Two of these rails, one at the front and one at the rear, carry the sheet shelf on which a wafer inspection machine's computer stands; 60 machines a year need 120. Each closes the 555 mm gap between two steel uprights at least 40 mm wide, with its top 448 mm above the floor, and the 3.42 mm shelf has 5.5 mm holes over the rail's centreline, 36 and 500 mm from the left upright's face. Shelf, computer and fittings weigh about 40 kg, of which up to 250 N falls on the rear rail, and the clean room around them tolerates neither rust nor flakes.

The shelf has to be screwed down between two steel uprights, so the rail is S235 box section, 40 × 40, sawn to 555 and welded in. It is powder coated with the frame, which keeps rust out of the clean room.

The load hardly matters: 250 N at mid-length gives 250 × 555 / 4 / 6,500 mm³ = about 5 MPa. The thread sets the wall. At 5 mm it holds six turns of M5, where a 3 mm wall would hold fewer than four. That saves welded nuts, and the shelf can be screwed on from above.

The two tapped holes lie on the centreline, 36 and 500 from the left end, and are drilled in a jig. They go through the top wall only. Since both ends are welded shut, they also let the hot air out, so no separate vent is drilled.

CAD program (FreeCAD, mm):

```python
"""Shelf rail."""

import FreeCAD as App
import Part
from FreeCAD import Vector

TUBE = 40
TAPPED_WALL = 5
HALF = TUBE / 2
BAY_X = (690, 1285)  # posts beside the computer bay
SHELF_SCREWS = (36, 500)


def prism(length, side, radius):
    """Square bar along x, centred on the axis, with its long edges rounded."""
    bar = Part.makeBox(length, side, side, Vector(0, -side / 2, -side / 2))
    long_edges = [e for e in bar.Edges if e.BoundBox.XLength > length / 2]
    return bar.makeFillet(radius, long_edges)


def tube(length, wall):
    """Box section from the origin along an axis."""
    outer = prism(length, TUBE, 1.5 * wall)
    inner = prism(length, TUBE - 2 * wall, 0.5 * wall)
    return outer.cut(inner)


rail = tube(BAY_X[1] - BAY_X[0] - TUBE, TAPPED_WALL)
for x in SHELF_SCREWS:
    rail = rail.cut(Part.makeCylinder(5 / 2, HALF, Vector(x, 0, 0)))

result = rail
Part.show(result)
```
